Upper housing of a hand controller that also stores a folded toy aircraft. Datum: floor under the middle, y rearward.

- Lower housing: 149 × 86, joint z 18, lip 1.2 high; 2 mm thread-forming screws, each below a socket 1 deep for its boss, at (±30.7, 33.4), (±69.6, −3.2), (±31.6, −41.2).
- Board: top z 19; 2 mm thread-forming screws at (±60, 15), (±46.2, −31.5).
- Sticks: pivots (±49.3, −2.4, 26), domes R16, stems Ø6, tilt 25°.
- Triangular keys, inradius 2.15, with headings: (39.4, 15.6, 192°), (51.2, 18.1, 12°), (39.7, −22.6, 168°), (52, −25.1, −12°), mirrored left; (7.2, −35.4, 180°), (19.7, −35.4, 0°). Round key Ø10: (−14.6, −35.4).
- Aircraft: 54.9 square, 29 high, centre (0, 3.4); feet Ø1.8 at (2.2, 22.8) from there, repeated every 90°.
- Lid: 59.2 square, rim z 33, roof z 36.4; hinge y 34.8, z 33; lugs 4 wide, x ±14.7; pins Ø1.5 × 10; opens 132°. Catches (±29.8, −14) hook at z 26.
- Charging lead enters near (−22.6, 27.4); its plug, 10.1 × 3.9 × 3.3 high, passes the same opening and is parked along x on the bay's floor, middle (−12.2, 29), against the rear wall.

Lid load 30 N. 150,000 yearly.

This shape is all pockets and openings in one direction, so I mould it in ABS with 1.6 mm walls. Only the two hinge-pin holes lie crosswise; they cost two slides.

The bay is 55.8 mm square at the deck and narrows by 0.6° a side for release, which still clears the aircraft. Its floor is at z 6.3, so the aircraft's top reaches 35.3, 1.1 mm under the lid's roof. A tapered socket takes each foot.

The lid's rim rests on the deck round the bay, so the 30 N goes through the deck to the outer walls and not into the hinge. Each pin is pressed into a half-round hump beside its lug's notch. The land behind is cut to the open lid's angle and stops it at 132°.

Over each stick, a bulge with a 16.5 mm inner radius leaves 0.5 mm round the dome. Its rounded opening, 22.4 mm square, lets the stem tilt 25° on either axis. Key holes leave 0.2 mm all round. Bosses reach down to the lower housing and the board.

The part in CadQuery (millimetres):

```python
"""Top shell."""

import math
import cadquery as cq

DRAFT, BORE_DRAFT = 1.0, 0.6
PIVOT, ARM, FOLD = 16.5, 15.6, 111  # half the pivots' square, pivot to rotor, degrees from open to folded
WALL = 1.6
PART_Z, STEP_Z, DECK_Z, PAD_Z = 18, 31, 33, 34.2
OUTLINE = [(0, -46), (23.7, -43), (26.2, -45.4), (27.4, -45.4), (29, -47.5), (57, -45), (63.3, -37.6), (63, -33.6), (68.6, -26.6), (66.3, -19.2),
           (74.6, -12.2), (74.6, 5.8), (66, 13), (67.8, 19.6), (62.8, 26), (61.6, 26.7), (61.8, 29.5), (56, 36.6), (29.5, 38.8), (28.2, 37.6),
           (25.8, 37.8), (24.4, 36.7), (0, 38)]
ROOM = [(0, -46), (23.9, -42.9), (29, -47), (57, -45), (63, -37.6), (62.8, -33.6), (68.6, -26.6), (66.3, -19.2), (74.6, -12.2), (74.6, 5.8),
        (66, 13), (67.8, 19.6), (61.6, 26.5), (61.6, 29.5), (56, 36.6), (28.5, 38.2), (24.6, 36.6), (0, 38)]
PAD = [(26, -25), (52, -31), (80, -7.6), (80, 1), (51.7, 24.5), (26, 18.8)]
FRONT_STEP = [(24.6, -50), (32.2, -37.4), (46, -37.4), (56, -32.4), (75, -35.4), (75, -50)]
REAR_STEP = [(26.3, 42), (75, 42), (75, 28.9), (54.3, 25.5), (45.2, 30.1), (31.5, 30.1)]
LIP_H, LIP_T = 1.2, 0.8
BAY_Y, BAY_W, BAY_R, BAY_FLOOR = 3.4, 55.8, 4.5, 6.3
SOCKET_D, SOCKET_H = 7, 3.2
LEAD_HOLE = (-22.6, 27.4, 10.4, 8)  # middle and size of the opening for the charging lead
LEAD_RIB = (-14.7, 26.2)
LID_W = 59.2
LID_H = 5
LID_T = 1.6
HINGE_Y = 34.8
LUG_R = 1.9
LID_OPEN = 132
NOTCH_X, HUMP_X, HUMP_R = 10.5, (16.85, 22.9), 1.7
PIN_D = 1.5
PIN_WAY_D, PIN_WAY_X = 1.9, 31  # the groove by which core pin and hinge pin reach each hump
CATCH_Y = -14
CATCH_Z = 26
CATCH_W = 4
STICK_AT = (49.3, -2.4)
GIMBAL_Z = 26
BULGE_R = 18
BULGE_BLEND = 1.5
DOME_R = 16
GATE_W, GATE_R = 22.4, 8.2
KEY_PAIRS = [(39.4, 15.6, 192), (51.2, 18.1, 12), (39.7, -22.6, 168), (52, -25.1, -12)]  # x, y and the way that each points
ARROWS = [(s * x, y, 90 + s * (a - 90)) for s in (-1, 1) for x, y, a in KEY_PAIRS] + [(7.2, -35.4, 180), (19.7, -35.4, 0)]
POWER_AT, POWER_D = (-14.6, -35.4), 10
KEY_IN = 2.15
KEY_CORNER = 0.8
KEY_GAP = 0.2
KEY_FLANGE_D = 8.2
WELLS = [(s * x, y) for s in (-1, 1) for x, y in ((30.7, 33.4), (69.6, -3.2), (31.6, -41.2))]
BOSS_D = 4.2
PILOT_D = 1.6
DOOR_AT = (46.2, -9.4)
RADIO_TOP = 19
BOARD_SCREWS = [(s * x, y) for s in (-1, 1) for x, y in ((60, 15), (DOOR_AT[0], -31.5))]


def lean(height, degrees=DRAFT):
    """How far a drafted wall leans over this height."""
    return abs(height) * math.tan(math.radians(degrees))


def both_sides(half):
    """The whole outline from its right half."""
    return half + [(-x, y) for x, y in reversed(half) if x]


def flipped(points, side):
    return points if side > 0 else [(-x, y) for x, y in reversed(points)]


def four(x, y):
    return [(x, y), (-x, y), (-x, -y), (x, -y)]


def inset(points, by):
    """An anticlockwise outline moved inward, with sharp corners."""
    corners = [cq.Vector(*p) for p in points]
    moved = []
    for before, here, after in zip(corners[-1:] + corners[:-1], corners, corners[1:] + corners[:1]):
        a, b = (cq.Vector(0, 0, 1).cross(way).normalized() for way in (here - before, after - here))
        moved.append((here + (a + b) * (by / (1 + a.dot(b)))).toTuple()[:2])
    return moved


def level(z):
    return cq.Workplane("XY", origin=(0, 0, z))


def plan(points, z):
    return level(z).polyline(points).close()


def rounds(spots, z, d):
    return level(z).pushPoints(spots).circle(d / 2)


def oblongs(spots, z, w, l, r=0):
    places = level(z).pushPoints(spots)
    if r:
        return places.placeSketch(cq.Sketch().rect(w, l).vertices().fillet(r))
    return places.rect(w, l)


def pull(outline, to_z, draft=0.0):
    """Extrudes a level outline up or down to a height, narrowing by the draft."""
    z = outline.plane.origin.z
    upward = outline.extrude(abs(to_z - z), taper=draft)
    return upward if to_z > z else upward.mirror("XY", (0, 0, z))


def tapered(points, from_z, to_z, draft=DRAFT):
    """The same for an outline with sharp corners."""
    return (
        plan(points, from_z)
        .workplane(offset=to_z - from_z)
        .polyline(inset(points, lean(to_z - from_z, draft)))
        .close()
        .loft(ruled=True)
    )


PIVOTS = four(PIVOT, PIVOT)
STICKS = [(s * STICK_AT[0], STICK_AT[1]) for s in (-1, 1)]


def deck_body(wall):
    """The top shell's stepped outside, or what lies this far inside it."""
    body = tapered(inset(both_sides(ROOM if wall else OUTLINE), wall), PART_Z, PAD_Z - wall)
    around = level(DECK_Z - wall).rect(170, 110)
    for side in (-1, 1):
        around = around.polyline(inset(flipped(PAD, side), wall)).close()
    body = body.cut(around.extrude(5))
    body = body.cut(level(DECK_Z - wall).rect(LID_W + 0.6 + 2 * wall, 110).extrude(5))
    for side in (-1, 1):
        for step in (FRONT_STEP, REAR_STEP):
            body = body.cut(pull(plan(inset(flipped(step[::-1], side), -wall), STEP_Z - wall), PAD_Z))
    return body


def bulges(r, low):
    """Caps of spheres about the sticks' pivots, from a height up."""
    start = math.asin((low - GIMBAL_Z) / r)
    middle = (start + math.pi / 2) / 2
    cap = (
        cq.Workplane("XZ")
        .moveTo(0, low)
        .lineTo(r * math.cos(start), low)
        .threePointArc((r * math.cos(middle), GIMBAL_Z + r * math.sin(middle)), (0, GIMBAL_Z + r))
        .close()
        .revolve(360, (0, 0, 0), (0, 1, 0))
    )
    left, right = (cap.translate((x, y, 0)) for x, y in STICKS)
    return left.union(right)


def bay(wall, from_z):
    """The bay from a height down, grown by this wall."""
    grow = wall + lean(from_z - DECK_Z, BORE_DRAFT) * math.copysign(1, from_z - DECK_Z)
    return pull(oblongs([(0, BAY_Y)], from_z, BAY_W + 2 * grow, BAY_W + 2 * grow, BAY_R + grow), BAY_FLOOR - wall, BORE_DRAFT)


FEET = [(x + ARM * math.cos(math.radians(45 + 90 * k + FOLD)), BAY_Y + y + ARM * math.sin(math.radians(45 + 90 * k + FOLD)))
        for k, (x, y) in enumerate(PIVOTS)]
CATCH_EDGE = LID_W / 2 + 0.2


def along_hinge(d, start, end, side):
    """A round bar on the hinge's axis, between two distances from the middle."""
    return (
        cq.Workplane("YZ", origin=(side * start, 0, 0))
        .pushPoints([(HINGE_Y, DECK_Z)])
        .circle(d / 2)
        .extrude(side * (end - start))
    )


under = DECK_Z - WALL
shell = deck_body(0).cut(deck_body(WALL))
shell = shell.cut(tapered(inset(both_sides(ROOM), WALL - LIP_T - 0.05), PART_Z, PART_Z + LIP_H + 0.1))

# guides under the keys on the pads
shell = shell.union(pull(rounds([(x, y) for x, y, _ in ARROWS[:8]], PAD_Z - 1, KEY_FLANGE_D + 0.6), under))

# bulges and gates of the sticks
shell = shell.union(bulges(BULGE_R, PAD_Z - 0.5))
shell = shell.edges("%CIRCLE").filter(lambda e: abs(e.Center().z - PAD_Z) < 0.01).fillet(BULGE_BLEND)
shell = shell.cut(bulges(DOME_R + 0.5, under - 1))
shell = shell.cut(pull(oblongs(STICKS, PAD_Z - 1, GATE_W, GATE_W, GATE_R), GIMBAL_Z + BULGE_R))

# the bay, with a socket for each foot of the folded aircraft and the way in of the charging lead
shell = shell.union(bay(WALL, under + 0.5))
for end, low in ((HUMP_X[0] + 1.2, DECK_Z - LUG_R - 1.5), (28.6, under - 0.6)):  # floors under the hinge's notches and grooves
    shell = shell.union(pull(oblongs([(s * (NOTCH_X - 1.2 + end) / 2, 34) for s in (-1, 1)], under + 0.5, end - NOTCH_X + 1.2, 4), low, DRAFT))
shell = shell.union(pull(oblongs([(s * CATCH_EDGE, CATCH_Y) for s in (-1, 1)], under + 0.5, 2.6, CATCH_W + 4.6), CATCH_Z, BORE_DRAFT))
shell = shell.cut(bay(0, PAD_Z))
shell = shell.union(pull(rounds(FEET, BAY_FLOOR, SOCKET_D), BAY_FLOOR + SOCKET_H, 2))
shell = shell.cut(pull(rounds(FEET, BAY_FLOOR + SOCKET_H, SOCKET_D - 2.2), BAY_FLOOR, 2))
lead_way = bay(0, PAD_Z).faces("<Z").wires().toPending().extrude(-WALL)
shell = shell.cut(lead_way.intersect(pull(oblongs([LEAD_HOLE[:2]], BAY_FLOOR - WALL, *LEAD_HOLE[2:]), BAY_FLOOR + 0.1)))
shell = shell.union(pull(oblongs([LEAD_RIB], BAY_FLOOR, 5, 1.4), BAY_FLOOR + 2.8, 2))

# the lid's hinge notches and humps, the land that stops it, its catch slots and finger recess
notches = [(s * (NOTCH_X + HUMP_X[0]) / 2, HINGE_Y + 3 - LUG_R - 0.3) for s in (-1, 1)]
shell = shell.cut(pull(oblongs(notches, DECK_Z, HUMP_X[0] - NOTCH_X, 6), DECK_Z - LUG_R - 0.3))
shell = shell.cut(pull(oblongs([(s * (CATCH_EDGE - 1.4), CATCH_Y) for s in (-1, 1)], DECK_Z, 2.8, CATCH_W + 2.2), CATCH_Z - 2.2, BORE_DRAFT))
for side in (-1, 1):
    shell = shell.union(along_hinge(2 * HUMP_R, *HUMP_X, side))
    shell = shell.cut(along_hinge(PIN_D, *HUMP_X, side))
    shell = shell.cut(along_hinge(PIN_WAY_D, HUMP_X[1], PIN_WAY_X, side))
back = BAY_Y + LID_W / 2 - HINGE_Y
wall = (
    cq.Workplane("YZ")
    .polyline([(back, 0), (back - lean(LID_H), LID_H), (back - LID_T, LID_H), (back - LID_T, 0)])
    .close()
    .extrude(NOTCH_X, both=True)
)
shell = shell.cut(wall.rotate((0, 0, 0), (1, 0, 0), -LID_OPEN).translate((0, HINGE_Y, DECK_Z)))
shell = shell.cut(pull(oblongs([(0, BAY_Y - LID_W / 2 - 1)], DECK_Z, 31, 2, 0.8), DECK_Z - 0.5))

# keys
arrow = pull(level(under).polygon(3, 4 * (KEY_IN + KEY_GAP)), PAD_Z).edges("|Z").fillet(KEY_CORNER + KEY_GAP)
for x, y, a in ARROWS:
    shell = shell.cut(arrow.rotate((0, 0, 0), (0, 0, 1), a).translate((x, y, 0)))
shell = shell.cut(pull(rounds([POWER_AT], under, POWER_D + 2 * KEY_GAP), DECK_Z))

# bosses for the case screws and the board
for spots, low in ((WELLS, PART_Z - 1), (BOARD_SCREWS, RADIO_TOP)):
    for x, y in spots:
        roof = (STEP_Z if abs(y) > 32 else PAD_Z if abs(x) > 65 else DECK_Z) - WALL
        shell = shell.union(pull(rounds([(x, y)], roof + 1.4, BOSS_D + 2 * lean(roof + 1.4 - low, BORE_DRAFT)), low, BORE_DRAFT))
        shell = shell.cut(pull(rounds([(x, y)], low, PILOT_D + 0.1), roof - 0.8, BORE_DRAFT + 0.2))

result = shell
```
